The palm of the hand closes a pair of pruning shears through this grip. Datum: pivot centre with the tool open, x towards the jaws, heights from the thumb-side face.

Requirements:

- Held for good on a hardened steel tang, 4.5 mm thick, at height 4.0 to 8.5, running back from a hub of 14.5 mm radius to about (-35, 36). The tang has 4 mm holes at (-17.5, 19) and (-29.5, 31.5).
- Takes 250 N from the palm, 120 mm from the pivot, thousands of times a day.
- Seats a spring end with a 5.8 mm bore, 7 mm outside, at (-33.6, 22.2), height 9.5, axis at 264°; 10 to 31 N.
- Turns 38° to shut. It then stops on the other handle, whose stop face lies at 199°, 20 to 26 mm out, with 1,300 N.
- Hangs the tool on a 5 mm peg.
- Rain, mud and sap; light in the hand.
- 100,000 a year.

PA6-GF30 moulded over the tang makes a light grip and a permanent joint in one step; the plastic runs through the tang's two holes and locks there.

The body is 19 mm thick. Pockets from the thumb side keep the walls near 4.6 mm and leave a 3.2 mm skin on the other face. They cannot reach the plastic lying over the tang, so a side core removes it there and leaves about 3 mm above and below. Its price is a blind slot in the head.

The stop lug's face lies at 161°, which is 38° short of the other handle's, and runs from 20 to 30 mm out to cover all of its mate. A 5 mm peg with an 8.5 mm seat holds the spring and sits on the parting line. An eye of about 12 × 7 mm near the tail takes the storage peg.

Beyond the tang the plastic works alone. I estimate a 40 MPa peak, close to its fatigue strength when moist, so it needs a life test.

The model, in build123d:

```python
"""Upper handle."""

import math
from functools import cache
from build123d import *

def polar(r, angle, at=(0, 0)):
    return at[0] + r * math.cos(math.radians(angle)), at[1] + r * math.sin(math.radians(angle))


STROKE = 38                                  # degrees from open to shut
DRAFT = 1.5
HANDLE_T = 19
HOOK_T = 4.5
PARTING_Z, SHEAR_Z = HANDLE_T / 2, 8.5       # the handles' middle; the plane in which blade meets hook
HOOK_Z = SHEAR_Z - HOOK_T
HUB_R = 14.5
BORE_D = 10
HOOK_JAW = [(0, 0, 0), (-5, -19, 0), (33, -47, 48), (61, -34, 0), (58.5, -29, 0)]
HOLLOW_AT, HOLLOW_R, THROAT_R, HOOK_TIP_R = (45, 10.5), 43, 9, 1.8
LAND_W, RELIEF_CORNER = 3.5, 5
RELIEF_DEPTH = 0.5
COUNTER_ANGLE, COUNTER_TO = 60, 297          # the counter edge's bevel on the far side, and its end about HOLLOW_AT
HOOK_TANG = [(2, 14, 0), (-4, 16.5, 20), (-32, 39.5, 2.5), (-37.5, 32.5, 2.5), (-33, 26, 4), (-24.5, 22, 6), (-23.5, 12, 2.5), (-17, 8.5, 3), (-16, -6.5, 6)]
HOOK_KEYS_AT = [(-17.5, 19), (-29.5, 31.5)]
KEY_D = 4
CATCH_AT = (-14, -23.5)
CATCH_SWING = 30
NOSE_ANGLE = -5
NOSE_L = 12.5
LOCK_PLAY, HEEL_IN, HEEL_OUT = 0.3, 2.5, 3.8
SPRING_OUT, SPRING_ANGLE, SPRING_L = 32, 184, 49         # the line from seat to seat
SPRING_BOW = 10                                          # each seat leans by this angle, and bows it
SEAT_D, SPRING_PEG_D, SPRING_PEG_L = 8.5, 5, 5
CORNER = 1.2
UPPER_LUG = 161                              # the two lugs meet when the tool is shut
BROW, BACK_ANGLE = (-3.5, 22.5), 141
HORN = polar(36, BACK_ANGLE, BROW)
UPPER = [
    [(*HORN, 2.5), (-38.5, 39.5, 3.5), (-46, 36, 5), (-54, 34.5, 6), (-62, 35.5, 6), (-70, 38.5, 6), (-91, 50.5, 6), (-112.5, 59, 6), (-132, 60.5, 5), (-152.5, 60.5, 4)],
    [(-152.5, 60.5, 1.2), (-153.5, 53, 1.2), (-152.5, 44.5, 1.2)],
    [(-152.5, 44.5, 3), (-141, 46, 4), (-130, 46, 5), (-116, 44.5, 6), (-101.5, 39.5, 6), (-87, 33, 6), (-66, 20.5, 6), (-55, 16.5, 5.5), (-44, 15.5, 4.5)],
    [(-44, 15.5, 1.2), (-39, 22, 1.2), (-33.5, 23.5, 1.2), (-28, 19.5, 1.2), (-26.5, 15, 1.2), (*polar(30, UPPER_LUG), 1.2)],
    [(*polar(30, UPPER_LUG), 1), (*polar(20, UPPER_LUG), 1)],
    [(*polar(20, UPPER_LUG), 1), (*polar(20, 140), 1), (*polar(20, 120), 1), (-4, 19, 1)],
    [(-4, 19, 1), (*BROW, 1.2)],
    [(*BROW, 1.5), (*HORN, 1.5)],
]
EYE = [(-149.5, 56.5, 3), (-149.5, 49.5, 3), (-143, 49, 15), (-136.5, 50.5, 0.6), (-141.5, 55.5, 9)]   # the hanging hole
WALL, RIB, POCKET_R, FLOOR_R, RIM_R = 4.6, 3.6, 1.5, 0.7, 1.2
DEEP = HANDLE_T - 3.2
UPPER_RIBS, UPPER_FLOORS = (0.17, 0.265, 0.365, 0.48, 0.61, 0.74), [DEEP] * 5
UPPER_POCKETS = [
    (DEEP, [(-138, 56), (-132.5, 50.5), (-122, 50), (-121.5, 55.5)]),
    (DEEP, [(-49.5, 30), (-52, 20), (-47, 19.5), (-45.5, 22.5), (-46.5, 30.5)]),
    (DEEP, [(-43, 31.5), (-42, 24.5), (-38, 27), (-39, 33.5)]),
]
SIDE_CORE, SIDE_CORE_Z = [(14, -2.7, 17.5, 4.8), (35, -5.7, 10.5, 4.4), (49.5, -6.2, 8.5, 4)], (SHEAR_Z + HANDLE_T) / 2
ON_CATCH = Pos(*CATCH_AT)
ON_SPRING = Pos(*polar(SPRING_OUT, SPRING_ANGLE), PARTING_Z) * Rot(Z=SPRING_ANGLE - 90)
HEEL = [(Rot(Z=-STROKE) * ON_CATCH * Rot(Z=NOSE_ANGLE + CATCH_SWING) * Pos(NOSE_L + LOCK_PLAY, y)).position for y in (HEEL_IN, -HEEL_OUT)]


def rounded(corners):
    """A face from corners (x, y, radius)."""
    with BuildSketch() as sketch:
        Polygon(*[c[:2] for c in corners], align=None)
        for *at, radius in corners:
            if radius:
                fillet(sketch.vertices().sort_by_distance(at)[0], radius)
    face = sketch.face()
    return face if face.normal_at().Z > 0 else -face


def round_off(sketch, radius, *places):
    for at in places:
        fillet(sketch.vertices().sort_by_distance(at)[0], radius)


def drafted(face, top, bottom=-1):
    """The face at height top, widening downward by the draft."""
    rim = face.outer_wire()
    wide = rim.offset_2d((top - bottom) * math.tan(math.radians(DRAFT)), Kind.INTERSECTION)
    return Solid.make_loft([Pos(Z=bottom) * wide, Pos(Z=top) * rim], ruled=True)


def hook_outline(stock=0):
    with BuildSketch() as sketch:
        add(rounded(HOOK_JAW))
        with Locations(HOLLOW_AT):
            Circle(HOLLOW_R - stock, mode=Mode.SUBTRACT)
        Circle(HUB_R)
        add(rounded([*HOOK_TANG, (HEEL[0].X, HEEL[0].Y, 0.8), (HEEL[1].X, HEEL[1].Y, 1), HOOK_JAW[1], HOOK_JAW[0]]))
        round_off(sketch, THROAT_R - stock, polar(HUB_R, -55))
        round_off(sketch, HOOK_TIP_R, HOOK_JAW[3][:2], HOOK_JAW[4][:2])
    return sketch.face()


def relief_outline():
    """The hook's face lies lower behind its land, so that only the land rubs the blade."""
    with BuildSketch() as sketch:
        with Locations((-20, -HUB_R)):
            Rectangle(90, 40, align=(Align.MIN, Align.MAX))
        with Locations(HOLLOW_AT):
            Circle(HOLLOW_R + LAND_W, mode=Mode.SUBTRACT)
        round_off(sketch, RELIEF_CORNER, (0, -HUB_R))
    return sketch.face()


def counter_edge():
    """Throat and hollow, from near the hub out past the tip: centre, radius, first and last angle."""
    throat = hook_outline().edges().filter_by(GeomType.CIRCLE).filter_by(lambda edge: abs(edge.radius - THROAT_R) < 0.01)[0].arc_center
    start, turn = (math.degrees(math.atan2(way.Y, way.X)) % 360 for way in (-throat, throat - Vector(HOLLOW_AT)))
    return [((throat.X, throat.Y), THROAT_R, start + 15, turn), (HOLLOW_AT, HOLLOW_R, turn, COUNTER_TO)]


@cache
def make_hook():
    lean = 1 / math.tan(math.radians(COUNTER_ANGLE))
    with BuildPart() as hook:
        extrude(hook_outline(), HOOK_T)
        extrude(Pos(Z=HOOK_T) * relief_outline(), -RELIEF_DEPTH, mode=Mode.SUBTRACT)
        for at, radius, start, end in counter_edge():
            with BuildSketch(Plane(at, x_dir=polar(1, start), z_dir=polar(1, start - 90))):
                Polygon((radius - lean, HOOK_T + 1), (radius - lean, -1), (radius + (HOOK_T + 1) * lean, -1), align=None)
            revolve(axis=Axis((*at, 0), (0, 0, 1)), revolution_arc=end - start, mode=Mode.SUBTRACT)
        Hole(BORE_D / 2)
        with Locations(*HOOK_KEYS_AT):
            Hole(KEY_D / 2)
    return hook.part


def spring_seat(side):
    """Where the upper (1) or lower (-1) end bears; z points into the spring."""
    return ON_SPRING * Rot(Y=90 - 90 * side) * Pos(SPRING_L / 2, 0) * Rot(Z=-SPRING_BOW) * Rot(Y=-90)


def curve(run):
    return Edge.make_spline([Vector(p[0], p[1]) for p in run])


def inset(runs):
    """The runs moved inward by their edge radii, mitred at the corners."""
    inward = [[curve(run).tangent_at(Vector(p[0], p[1])).rotate(Axis.Z, 90) for p in run] for run in runs]
    moved = [[tuple(Vector(x, y) + n * r) for (x, y, r), n in zip(run, ns)] for run, ns in zip(runs, inward)]
    for k, run in enumerate(runs):
        a, b, ra, rb = inward[k - 1][-1], inward[k][0], runs[k - 1][-1][2], run[0][2]
        moved[k - 1][-1] = moved[k][0] = tuple(Vector(*run[0][:2]) + (b * ra - a * rb).cross(Vector(0, 0, 1)) / a.cross(b).Z)
    return moved


def stations(runs, corner):
    """Points along each run and round each corner."""
    curves, out = [curve(run) for run in runs], []
    for run, edge, after in zip(runs, curves, curves[1:] + curves[:1]):
        cut, next_cut, count = min(corner / edge.length, 0.35), min(corner / after.length, 0.35), 3 * len(run)
        out.append([edge @ (cut + (1 - 2 * cut) * k / count) for k in range(count + 1)])
        out.append([Edge.make_bezier(out[-1][-1], edge @ 1, after @ next_cut) @ (k / 4) for k in range(5)])
    return out


def sculpted(runs):
    """A handle's solid: drafted walls from the parting, rolled over into the two flat faces."""
    half = PARTING_Z

    def point(rim, flat, angle):
        reach = (flat - rim).length
        high, draft = min(reach * 1.1, half - 1), min(DRAFT, 0.6 * reach)   # less at tight edges, so that the lugs bear broadly
        wall = rim + (flat - rim).normalized() * (half - high) * math.tan(math.radians(draft))
        if angle is None:
            return rim
        return wall + (flat - wall) * (1 - math.cos(angle)) + Vector(0, 0, half - high * (1 - math.sin(angle)))

    pairs = list(zip(stations(runs, CORNER), stations(inset(runs), CORNER / 2)))
    rings = [Wire([Edge.make_spline([point(p, q, angle) for p, q in zip(*pair)], parameters=list(range(len(pair[0])))) for pair in pairs])
             for angle in (None, *(k * math.pi / 8 for k in range(5)))]
    faces = [*Shell.make_loft(rings[:2], ruled=True).faces(), *Shell.make_loft(rings[1:]).faces(), Face(rings[-1])]
    return Pos(Z=half) * Solid(Shell(faces + [face.mirror(Plane.XY) for face in faces])).fix()


def pockets(outer, inner, ribs, depths, others):
    """Pockets between the grip's two walls, from rib to rib, and those of head and tail."""
    outer, inner = curve(outer), curve(inner)
    floors, gap = [(z, rounded([(*p, 1.2) for p in corners])) for z, corners in others], RIB / 2 / outer.length
    for start, end, depth in zip(ribs, ribs[1:], depths):
        rims = [outer @ t for t in (start + gap, (start + end) / 2, end - gap)]
        across = [inner.closest_points(p)[0] - p for p in rims]
        near = [p + v.normalized() * WALL for p, v in zip(rims, across)]
        far = [p + v - v.normalized() * WALL for p, v in zip(rims, across)]
        with BuildSketch() as floor:
            with BuildLine():
                ThreePointArc(*near)
                Line(near[2], far[2])
                ThreePointArc(*far[::-1])
                Line(far[0], near[0])
            make_face()
            fillet(floor.vertices(), POCKET_R)
        floors.append((depth, floor.face()))
    cores = [drafted(face, z) for z, face in floors]
    return [core.fillet(FLOOR_R, core.faces().sort_by(Axis.Z)[-1].edges()) for core in cores]


def spring_peg():
    with BuildPart() as peg:
        with BuildSketch(Plane.XZ):
            add(rounded([(0, -3, 0), (SEAT_D / 2, -3, 0), (SEAT_D / 2, -0.05, 0), (SPRING_PEG_D / 2, 0.1, 0), (SPRING_PEG_D / 2 - 0.7, SPRING_PEG_L, 1), (0, SPRING_PEG_L + 0.3, 0)]))
        revolve(axis=Axis.Z)
    return peg.part


def upper_pockets():
    return pockets(UPPER[0], UPPER[2], UPPER_RIBS, UPPER_FLOORS, UPPER_POCKETS)


def pocketed(runs, cores):
    with BuildPart() as handle:
        add(sculpted(runs))
        for core in cores:
            add(core, mode=Mode.SUBTRACT)
            fillet(handle.edges(Select.NEW), RIM_R)
    return handle.part


def side_core():
    with BuildPart() as core:
        for along, across, wide, high in SIDE_CORE:
            with BuildSketch(Plane((along, across, SIDE_CORE_Z), x_dir=(0, 1, 0), z_dir=(1, 0, 0))):
                RectangleRounded(wide, high, 1)
        loft(ruled=True)
        fillet(core.faces().sort_by(Axis.X)[-1].edges(), FLOOR_R)
    return Rot(Z=BACK_ANGLE) * core.part


with BuildPart() as handle:
    add(pocketed(UPPER, upper_pockets()))
    add(spring_seat(1) * spring_peg())
    add(side_core(), mode=Mode.SUBTRACT)
    extrude(Pos(Z=PARTING_Z) * rounded(EYE), PARTING_Z + 1, both=True, taper=-DRAFT, mode=Mode.SUBTRACT)
    add(Pos(Z=HOOK_Z) * make_hook(), mode=Mode.SUBTRACT)

result = handle.part
```
